- The base for a camera mast on the tail of a rescue robot. The mast's axis is the datum.
- Mast foot: 48 mm across, with four M5 screws from above on a 36 mm circle, at 45° to the robot's centre line.
- Two steel frame tubes, 22 mm across, run fore and aft with their axes 45 mm to each side. Their tops are level only from 31 to 92 mm behind the datum; ahead of that they dip away at 35°.
- A rear camera stands on a 12 mm stalk, 90 mm behind the datum on the centre line. An M5 screw holds it from below.
- Load: the mast's head, 2 kg at 0.58 m up, at three times its weight in any direction: 34 N m.
- Quantity: one a year.

The awkward point is that the mast stands ahead of its support, so the plate works as a short cantilever. The tubes first carry it 31 mm behind the mast. There the full 104 mm width is present: 34 N m on 104 × 5² / 6 = 433 mm³ gives 78 MPa, safe for S235 at 5 mm.

At 104 mm wide, the edges end over the outer half of each tube and leave a groove for the weld. The plate runs from 28 mm ahead of the mast to 105 mm behind it, past the camera's hole.

A 42 x 60 mm window lies between the tubes. It starts 35 mm behind the mast, beyond the most loaded line. The mast's four holes are tapped M5 in the plate, so its screws need no nuts below. Laser cutting gives the whole outline.

CAD program (build123d, mm):

```python
"""Tail plate. Its origin is the mast."""

import math
from build123d import *

RAIL_Y = 45
TAIL_PLATE, TAIL_PLATE_W, TAIL_T = (770, 903), 104, 5
TAIL_CAMERA_X = 888
MAST_X = 798
FOOT_D = 48
FOOT_PCD = 36
CUT = Mode.SUBTRACT


def sin(a):
    return math.sin(math.radians(a))


def cos(a):
    return math.cos(math.radians(a))


def tan(a):
    return math.tan(math.radians(a))


def polar(r, a):
    return r * cos(a), r * sin(a)


def circle_of(pcd, count, start=0):
    return [polar(pcd / 2, start + 360 * k / count) for k in range(count)]


def rounded_edges(corners, closed=True):
    """Lines and arcs through corners (x, y) or (x, y, radius)."""
    ends = []
    for k, corner in enumerate(corners):
        p = Vector(corner[:2])
        if len(corner) < 3 or not corner[2]:
            ends.append((p, None, p))
            continue
        a, b = ((Vector(corners[j % len(corners)][:2]) - p).normalized() for j in (k - 1, k + 1))
        half = a.get_angle(b) / 2
        ends.append((p + a * (corner[2] / tan(half)), p + (a + b).normalized() * (corner[2] / sin(half) - corner[2]), p + b * (corner[2] / tan(half))))
    edges = []
    for k, (start, middle, end) in enumerate(ends):
        if middle is not None:
            edges.append(Edge.make_three_point_arc(start, middle, end))
        following = ends[(k + 1) % len(ends)][0]
        if (closed or k < len(ends) - 1) and (following - end).length > 1e-6:
            edges.append(Edge.make_line(end, following))
    return edges


def outline(*corners):
    """A face within corners (x, y) or (x, y, radius)."""
    area = sum(a[0] * b[1] - a[1] * b[0] for a, b in zip(corners, corners[1:] + corners[:1]))
    return Face(Wire(rounded_edges(corners if area > 0 else corners[::-1])))


def mirrored(*half):
    """Corners above the x axis, and the same below it."""
    return [*half, *((c[0], -c[1], *c[2:]) for c in half[::-1] if c[1])]


def holes(d, places):
    """Round holes in the sketch at hand."""
    with Locations(*places):
        Circle(d / 2, mode=CUT)


with BuildPart() as plate:
    with BuildSketch():
        add(outline(*mirrored((TAIL_PLATE[1] - MAST_X, TAIL_PLATE_W / 2, 20), (TAIL_PLATE[0] - MAST_X, TAIL_PLATE_W / 2, 12))))
        holes(5.5, [(TAIL_CAMERA_X - MAST_X, 0)])
        holes(5, circle_of(FOOT_PCD, 4, 45))
        with Locations((FOOT_D / 2 + 32, 0)):  # window
            RectangleRounded(42, 2 * RAIL_Y - 30, 10, mode=CUT)
    extrude(amount=TAIL_T)

result = plate.part
```
